- Holds 36 small tubes lying flat, to be printed from above. Lifts off by hand for loading.
- Datum: middle of the carrier plate's top, 204 × 184 mm; y back, z up.
- Carrier pins: 6 across, 6 high, at x ±96, y −86.
- Tubes: 11 across, up to 47 long, caps 13 with a tab. Twelve a row at 13.5 pitch, axes at z 17.5, closed ends at y −45, 19 and 83, caps forward.
- Three notched bars, 200 × 20, rest at z 15, at y −51, 13 and 77. Each has 4 mm dowels at x ±92, 3 behind its middle, reaching 9 down. They release by hand from the right.
- Print head: z 29.
- At the rear stop a column stands at y 120; 25 mm must stay free.
- Loads: 1 kg; 100 N on the front edge; steps at 0.6 m/s².
- Ketone ink. 200 a year.

Acetal stands up to ketone ink, is light to lift and mills cleanly. A sheet 210 × 190 × 15 mm weighs 0.84 kg before cutting. Its rear edge at y 95 keeps the 25 mm to the column.

Each barrel lies in an 11.2 mm round saddle, 36.5 mm long. The caps hang in stepped troughs across the row, 5 and 9 mm deep. The square wall between saddle and trough stops a cap from sliding when the rack steps.

One carrier pin enters a 6.2 mm hole and the other an 8 mm slot, so the rack drops on without jamming.

The bars' dowels stand in slots 4.1 × 5.5 mm, 10 deep, which let a bar lift out askew. From the right edge an M3 thread leads to each right-hand slot. A thumb screw there pinches the dowel against the slot's end, so the bar itself is not squeezed.

The model, in CadQuery:

```python
"""Tube rack."""

import cadquery as cq

SIDES = (-1, 1)
LEAD_IN = 0.3
DOWEL_SLOT_L = 5.5  # length of the slot that each bar dowel stands in
PINS = [(s * 96, -86) for s in SIDES]
RACK_L, RACK_W, RACK_T, RACK_R, RACK_PIN_HOLE, RACK_PIN_DEEP, RACK_PIN_SLOT = 210, 190, 15, 6, 6.2, 8, 8
TUBES, TUBE_PITCH, ROWS, ROW_PITCH, FIRST_ROW = 12, 13.5, 3, 64, -51
TUBE_XS = [(k - (TUBES - 1) / 2) * TUBE_PITCH for k in range(TUBES)]
ROW_YS = [FIRST_ROW + k * ROW_PITCH for k in range(ROWS)]
BAR_W = 20
SEAT_D, NOTCH_L = 11.2, 16  # takes a 1.5 or 2 ml microcentrifuge tube, 11 across and up to 47 long, with a lid 13 across
TUBE_Z = 2.5  # the tubes' axis over the rack: notches and saddles are sunk to it, so that barrel, lid and hinge pass under the lowered head
TUBE_END_YS = [y - BAR_W / 2 + NOTCH_L for y in ROW_YS]
SADDLE_L, SADDLE_END_R, TROUGH_L = 36.5, 5, 166  # the saddle carries the barrel from the tube's end to its lid
LID_TROUGH_W, LID_TROUGH_DEEP, TAB_TROUGH_W, TAB_TROUGH_DEEP, TROUGH_R = 11.5, 5, 6, 9, 2.6  # square walls stop a screw cap, or a flip cap's tab
BAR_DOWEL_X = 92
BAR_DOWEL_Y = 3
BAR_DOWEL_D = 4
BAR_SLOT_W, BAR_SLOT_DEEP, BAR_RELIEF_D = 4.1, 10, 7  # both dowels stand in slots along the bar, so that it lifts out askew
BAR_SLOT_XS = (-BAR_DOWEL_X, BAR_DOWEL_X + (DOWEL_SLOT_L - BAR_DOWEL_D) / 2)  # the thumb screw pinches the right dowel against its slot's end; the left one is free, so the bar takes no force
BAR_SLOTS = [(x, y + BAR_DOWEL_Y) for x in BAR_SLOT_XS for y in ROW_YS]
THUMB_D = 3
THUMB_Z = 10
THUMB_L = 12


r, length = SEAT_D / 2, SADDLE_L + LID_TROUGH_W / 2
saddle = (  # from the lid's trough to the back of the notch
    cq.Workplane("YZ")
    .moveTo(-length, 0)
    .lineTo(-length, r)
    .lineTo(0, r)
    .tangentArcPoint((SADDLE_END_R, r - SADDLE_END_R), relative=False)
    .lineTo(SADDLE_END_R, 0)
    .close()
    .revolve(360, (0, 0, 0), (1, 0, 0))
    .val()
)

rack = cq.Workplane("XY").rect(RACK_L, RACK_W).extrude(RACK_T).edges("|Z").fillet(RACK_R)
top = cq.Workplane("XY", origin=(0, 0, RACK_T))

for width, deep in ((LID_TROUGH_W, LID_TROUGH_DEEP), (TAB_TROUGH_W, TAB_TROUGH_DEEP)):
    trough = (
        cq.Sketch()
        .push([(0, y - SADDLE_L - width / 2) for y in TUBE_END_YS])
        .rect(TROUGH_L, width)
        .reset()
        .vertices()
        .fillet(TROUGH_R)
    )
    rack = rack.cut(top.placeSketch(trough).extrude(-deep))

rack = rack.cut(
    cq.Workplane("XY", origin=(0, 0, RACK_T + TUBE_Z))
    .pushPoints([(x, y) for x in TUBE_XS for y in TUBE_END_YS])
    .eachpoint(lambda loc: saddle.moved(loc), useLocalCoordinates=True)
)

rack = rack.cut(
    cq.Workplane("XY").pushPoints(BAR_SLOTS).circle(BAR_RELIEF_D / 2).extrude(RACK_T - BAR_SLOT_DEEP)
)
rack = rack.cut(top.pushPoints(BAR_SLOTS).slot2D(DOWEL_SLOT_L, BAR_SLOT_W).extrude(-BAR_SLOT_DEEP))
rack = (
    rack.edges(">Z")
    .filter(lambda e: abs(abs(e.Center().x) - BAR_DOWEL_X) < DOWEL_SLOT_L)
    .chamfer(LEAD_IN)
)

# the thumb screws' threads run into the right dowels' slots
rack = rack.cut(
    cq.Workplane("YZ", origin=(RACK_L / 2, 0, 0))
    .pushPoints([(y + BAR_DOWEL_Y, THUMB_Z) for y in ROW_YS])
    .circle(THUMB_D / 2)
    .extrude(-THUMB_L)
)

# one hole and one slot for the carrier's pins
rack = rack.cut(cq.Workplane("XY").pushPoints([PINS[0]]).circle(RACK_PIN_HOLE / 2).extrude(RACK_PIN_DEEP))
rack = rack.cut(
    cq.Workplane("XY").pushPoints([PINS[1]]).slot2D(RACK_PIN_SLOT, RACK_PIN_HOLE).extrude(RACK_PIN_DEEP)
)

result = rack
```
